- A blue window in a toy robot's chest that glows evenly when two lamps behind it flash.
- Datum: middle of the window's lower edge; x across, z up, depth from the chest's outer skin; mm.
- Window, entered from behind: corners (±16.6, 0), (±26.3, 8.5), (±26.3, 18), (±18, 25.3), radius 2, true to 0.1 at the skin; its sides narrow by 0.6° toward the front. The gap of 0.2 round the lens lies inside this line.
- The skin is 2.3 thick and curved: at x = ±26 it lies 6 further back than at the middle.
- Four 2.2 mm plastic studs behind the skin at (±11, -3.4) and (±11, 28.7), to be melted over.
- Lamps: 3 mm LEDs, red at (9.5, 13) and green at (-9.5, 13), lit in turn, tips 2 behind the outer skin.
- The toy weighs 320 g and falls off tables; no piece may come loose for a child of three.
- 200,000 a year.

A fall must not crack the lens or push it out, and two point lamps must light its whole face. Polycarbonate is tough and clear and moulds with a blue dye, which must be light: a deep blue would hold back the red lamp and much of the green.

The lens goes in from behind. A flange 1.3 mm deep, reaching 1.6 mm past the window, stops it from coming out forward. Four round ears with 2.4 mm holes take the studs. Flange and face follow the chest's curve, so the flange lies close to the skin everywhere.

The outer face is smooth and stands about 0.7 mm proud of the skin. The inner face is cut into diamonds 3.6 mm across and 0.38 mm high, which break up the two bright spots but don't spread them over the face; inside, they collect no dirt. The plate averages 1.9 mm, which keeps its inner face just clear of the lamp tips. The sides have 0.6° of draft, so the piece leaves a plain two-part mould.

The window does not glow evenly: the lamp tips stand only 0.6 mm behind the diamonds, so each lights a patch about 6 mm wide on a face of 52 x 25 mm. No shape of lens cures that while the lamps stand where the brief puts them. The lead engineer must decide, before the lens is made, whether the lamps may move and one more piece be paid for; without both, the window misses its first need.

The piece is a clear light guide 2 mm thick, curved like the lens and with white dots on its back, behind the lens's rim. In the hollow itself the rim would shut its edge off from the lamps. Its ears are only 1 mm thick and go on the same four studs, which the chest's designer would make 1 mm longer; with 2 mm, a stud's head would all but touch the gearbox. Both lamps move to the guide's end at x = -26, one above the other, and shine in along it, so that the same dots spread both colours. That end bends 1.5 mm further in, or the lamps would foul the lens's flange. The board's designer would redraw the lamps' board to stand beside the gearbox at that end: where it is now, its upper corners would reach more than 1.5 mm into the guide. The lens itself suits the guide without a change.

CAD program (FreeCAD, mm):

```python
"""Chest lens, in its place in the toy: x across, z up from the floor, the face toward -y.

The brief's datum is at z = 78. y = 0 is the seam between chest and back; the outer skin is at y = -33.4 in the middle of the window.
That skin is a raised plate, which stands about 0.75 in front of torso_skin().
"""

import math
import FreeCAD as App
import Part
from FreeCAD import Vector

WALL = 1.6
DRAFT = 1  # degrees, on walls
RIB_DRAFT = 0.6  # degrees, on the sides of the lens and under the torso
PLAY = 0.2  # across a stud in its hole
STUD_D = 2.2
STUD_HEAD_D = 3.8
LENS_T, LENS_FLANGE, FLANGE_T = 1.7, 1.6, 1.2
LENS_ROOT = 14  # from the seam to where the drafted sides of a lens begin
FACET = 3.6  # across a diamond; the lenses are polished outside, and have their diamonds on the inner face
BOLD_FACET = 0.38
TORSO = [(43.2, 2.6, 2.1), (43.9, 9.5, 7.5), (46, 17, 13.5), (49.5, 23.5, 19), (54.5, 29.5, 24), (60.5, 34.3, 27.8), (67, 37.5, 30.4), (74.5, 39.5, 32),
         (82, 40.2, 32.7), (90, 39.6, 32.7), (98, 37.9, 32.2), (105, 35.9, 31.1), (111, 33.8, 28.8), (115.4, 31, 25.4), (118, 27.9, 21.5), (119.3, 24.8, 17.8)]
TORSO_FULLNESS = 2.4
TORSO_TOP = TORSO[-1][0]
CHEST = [(16.6, 78), (26.3, 86.5), (26.3, 96), (18, 103.3)]
CHEST_RISE = 1.5
CHEST_STUDS = [(11, 106.7), (-11, 106.7), (11, 74.6), (-11, 74.6)]
OVERRUN = 0.6

# The lens is built looking along +z, with the height in the toy along y, and is turned upright at the end.


def tan(degrees):
    return math.tan(math.radians(degrees))


def symmetric(half):
    """A whole outline from its +x half."""
    return [*half, *[(-x, z) for x, z in reversed(half)]]


def outline(points, corner, by=0, z=0):
    """A convex, counterclockwise outline with round corners, grown by an offset, at height z."""
    points = [Vector(x, y, z) for x, y in points]
    normals = []
    for a, b in zip(points, [*points[1:], points[0]]):
        way = (b - a).normalize()
        normals.append(Vector(way.y, -way.x, 0))
    arcs = []
    for k, point in enumerate(points):
        n0, n1 = normals[k - 1], normals[k]
        centre = point - (n0 + n1) * (corner / (1 + n0.dot(n1)))
        arcs.append([centre + n * (corner + by) for n in (n0, (n0 + n1).normalize(), n1)])
    edges = []
    for arc, following in zip(arcs, [*arcs[1:], arcs[0]]):
        edges.append(Part.Arc(*arc).toShape())
        edges.append(Part.LineSegment(arc[2], following[0]).toShape())
    return Part.Wire(edges)


def chest_outline(by=0, z=0):
    return outline(symmetric(CHEST), 2, by, z)


def prism(by, start, stop, draft=0):
    """The chest outline grown by an offset, which has its true size at z = start, drawn out to z = stop; draft narrows it on the way."""
    base = chest_outline(by, start)
    if not draft:
        return Part.Face(base).extrude(Vector(0, 0, stop - start))
    return Part.makeLoft([base, chest_outline(by - tan(draft) * (stop - start), stop)], True, True)


def between(table, at):
    """The second column of a table where its first is at."""
    (a0, v0), (a1, v1) = next((pair for pair in zip(table, table[1:]) if at <= pair[1][0]), table[-2:])
    return v0 + (v1 - v0) * (at - a0) / (a1 - a0)


def spline(points, first, last):
    """A cubic spline through the points at parameters 0, 1, 2..., with the given end derivatives."""
    n = len(points) - 1
    parts, factors = [first], [0.0]
    for k in range(1, n):
        factor = 1 / (4 - factors[-1])
        parts.append(((points[k + 1] - points[k - 1]) * 3 - parts[-1]) * factor)
        factors.append(factor)
    slopes = [last]
    for part, factor in zip(parts[::-1], factors[::-1]):
        slopes.append(part - slopes[-1] * factor)
    slopes = slopes[::-1]
    poles = [points[0], points[0] + first * (1 / 3)]
    for k in range(1, n):
        poles.append(points[k] * 2 - points[k + 1] + (slopes[k] * 2 + slopes[k + 1]) * (1 / 3))
    poles += [points[n] - last * (1 / 3), points[n]]
    curve = Part.BSplineCurve()
    curve.buildFromPolesMultsKnots(poles, [4] + [1] * (n - 1) + [4], [float(k) for k in range(n + 1)], False, 3)
    return curve.toShape()


def arch(y, half, height, tilt):
    """Half a superellipse at y, half wide to each side at the parting, up to z = height. It leans in for draft, and begins just below z = 0."""
    rise = height + OVERRUN
    lean = min(tan(1.5) * rise, half / 2)
    fine = []
    for k in range(121):
        turn = k * math.pi / 120
        up = abs(math.sin(turn)) ** (2 / TORSO_FULLNESS) if 0 < k < 120 else 0
        across = math.copysign(abs(math.cos(turn)) ** (2 / TORSO_FULLNESS), math.cos(turn))
        fine.append((rise * up - OVERRUN, (half - lean * up) * across))
    run = [0]
    for a, b in zip(fine, fine[1:]):
        run.append(run[-1] + math.dist(a, b))
    spans = 12
    points = [[between(list(zip(run, column)), run[-1] * k / spans) for column in zip(*fine)] for k in range(spans + 1)]
    points = [Vector(x, y + tilt * z, z) for z, x in points]
    ends = [Vector(-lean, way * tilt * rise, way * rise).normalize() * (run[-1] / spans) for way in (1, -1)]
    return Part.Wire([spline(points, *ends), Part.LineSegment(points[-1], points[0]).toShape()])


def torso_skin(inset=0):
    """The front half of the torso; its flat bottom and top are drafted."""
    low, high = TORSO[0][0], TORSO_TOP
    middle, width, depth = (low + high) / 2, max(row[1] for row in TORSO), max(row[2] for row in TORSO)
    tilts = [tan(RIB_DRAFT), *[0] * (len(TORSO) - 2), -tan(DRAFT)]
    arches = []
    for (z, w, d), tilt in zip(TORSO, tilts):
        w, d = w * (1 - inset / width), d * (1 - inset / depth)
        arches.append(arch(middle + (z - middle) * (1 - 2 * inset / (high - low)), w, d, tilt))
    return Part.makeLoft(arches, True, False, False, 8)


def diamonds(height, face, rise):
    """A block under the surface z = height(u, v), a little larger than the face, with its top cut into diamonds."""
    step, size = FACET / 2, face.BoundBox
    us, vs = [range(math.floor(low / step - 0.1), math.ceil(high / step + 0.1) + 1) for low, high in ((size.XMin, size.XMax), (size.YMin, size.YMax))]
    steep = lambda u, v: min(1 + ((height(u + 1, v) - height(u - 1, v)) ** 2 + (height(u, v + 1) - height(u, v - 1)) ** 2) / 4, 1.8)  # keeps the cut as bold on a slope
    spot = {(i, j): Vector(i * step, j * step, height(i * step, j * step) + rise * steep(i * step, j * step) * (0.5 if i % 2 == j % 2 else -0.5)) for i in us for j in vs}
    faces = []
    for i in us[:-1]:
        for j in vs[:-1]:
            a, b, c, d = spot[i, j], spot[i + 1, j], spot[i + 1, j + 1], spot[i, j + 1]
            faces += [(a, b, d), (b, c, d)] if (i + j) % 2 == 0 else [(a, b, c), (a, c, d)]
    rims = [[spot[i, vs[0]] for i in us], [spot[us[-1], j] for j in vs], [spot[i, vs[-1]] for i in us[::-1]], [spot[us[0], j] for j in vs[::-1]]]
    low = lambda p: Vector(p.x, p.y, 0)
    faces += [(*rim[::-1], low(rim[0]), low(rim[-1])) for rim in rims] + [[low(rim[0]) for rim in rims[::-1]]]
    return Part.Solid(Part.Shell([Part.Face(Part.makePolygon([*corners, corners[0]])) for corners in faces]))


def lens_tray(ears, seat, back, outside, inner_height, facet):
    """A lens that looks along +z: a plate with diamonds behind it, on a rim, with a flange between the bodies seat and back."""
    hollow = Part.Face(chest_outline(-1.4))
    discs = [Part.makeCylinder((STUD_HEAD_D + 2) / 2, 45 - LENS_ROOT, Vector(x, y, LENS_ROOT)) for x, y in ears]
    flange = prism(LENS_FLANGE, LENS_ROOT, 45).multiFuse(discs).removeSplitter()
    tray = flange.common(seat)
    tray = tray.fuse(prism(0, LENS_ROOT, 45, RIB_DRAFT).common(outside)).removeSplitter()
    tray = tray.cut(back)
    tray = tray.cut(prism(-1.4, LENS_ROOT - 1, 45, RIB_DRAFT).common(diamonds(inner_height, hollow, facet)))
    for x, y in ears:
        tray = tray.cut(Part.makeCylinder((STUD_D + PLAY) / 2, 45, Vector(x, y, 0)))
    return tray.removeSplitter()


def chest_seat(behind=0):
    return torso_skin(WALL).translated(Vector(0, 0, -0.1 - behind))


widths, depths = [row[:2] for row in TORSO], [row[::2] for row in TORSO]
inner_height = lambda x, z: CHEST_RISE - LENS_T - 0.2 + between(depths, z) * max(1 - (abs(x) / between(widths, z)) ** TORSO_FULLNESS, 0.05) ** (1 / TORSO_FULLNESS)
bodies = [chest_seat(), chest_seat(FLANGE_T + 0.1), torso_skin().translated(Vector(0, 0, CHEST_RISE))]
lens = lens_tray(CHEST_STUDS, *bodies, inner_height, BOLD_FACET)
lens.rotate(Vector(0, 0, 0), Vector(1, 0, 0), 90)  # turns the lens from +z to face the front

result = lens
Part.show(result)
```
